- A fixed pivot on which a forged arm of a vehicle's lift swings through about 40°.
- Datum: the middle of the shaft; all places are along its axis.
- Arm: two dry bushes, 20.06 mm bore, from 48 to 69.5 mm on each side.
- Chassis: half-round cradles of 20 mm, open at the top. On each side one starts at 70 mm and a second is centred at 103.5 mm. Between them, at 88 mm, an M8 thread opens upward, 10 mm below the axis.
- The cradles' bores end at ±109 mm.
- Load: 7.7 kN from the arm, shared by both bushes, up to 57° from straight down. The shaft must not turn or lift out.
- Dust; the bushes run without grease.
- 40,000 a year.

Each bush passes 3.85 kN to a cradle about 14 mm further out. That is 55 N m in a 20 mm shaft, or roughly 70 MPa, so plain C45 is strong enough. What wears is the surface under the dry bushes. The journals are induction hardened, and the whole shaft is centreless ground to 19.97 mm.

Holding it down takes one M8 screw at each end, straight through the shaft into the chassis. A screw head can't sit on a round, so each end has a flat 22 mm long and 3 mm deep. It is 14 mm wide, enough for the 13 mm head, and the screw through its 9 mm hole also stops the shaft from turning.

Flats and holes are cut while the steel is soft. At 212 mm the shaft reaches into the outer cradles and stays inside their bores. Chamfers of 1 mm lead it through the bushes.

The part in build123d (millimetres):

```python
"""Lower shaft."""

from build123d import *

SIDES = LEFT, RIGHT = -1, 1
SHAFT_D = 20
SADDLE_Y = 88
SHAFT_L = 212
SHAFT_SEAT = 7
SHAFT_FLAT = 22
CLEAR = {3: 3.4, 4: 4.5, 5: 5.5, 6: 6.6, 8: 9, 12: 13.5}
JOURNAL_FIT = 0.03  # the lift's shafts are ground to the middle of f7, for ISO 3547 bushes in H7 seats
PIVOT_JOURNAL = SHAFT_D - JOURNAL_FIT
CUT = Mode.SUBTRACT


def cross_bore(x, z, y0, y1, d):
    return Solid.make_cylinder(d / 2, abs(y1 - y0), Plane((x, min(y0, y1), z), x_dir=(0, 0, 1), z_dir=(0, 1, 0)))


hole = CLEAR[8]

with BuildPart() as shaft:
    Cylinder(PIVOT_JOURNAL / 2, SHAFT_L)
    chamfer(shaft.edges().filter_by(GeomType.CIRCLE), 1)
    add([cross_bore(0, s * SADDLE_Y, -SHAFT_D, SHAFT_D, hole) for s in SIDES], mode=CUT)
    with Locations(*[(0, SHAFT_SEAT, s * SADDLE_Y) for s in SIDES]):
        Box(SHAFT_D, SHAFT_D, SHAFT_FLAT, align=(Align.CENTER, Align.MIN, Align.CENTER), mode=CUT)

result = shaft.part
```
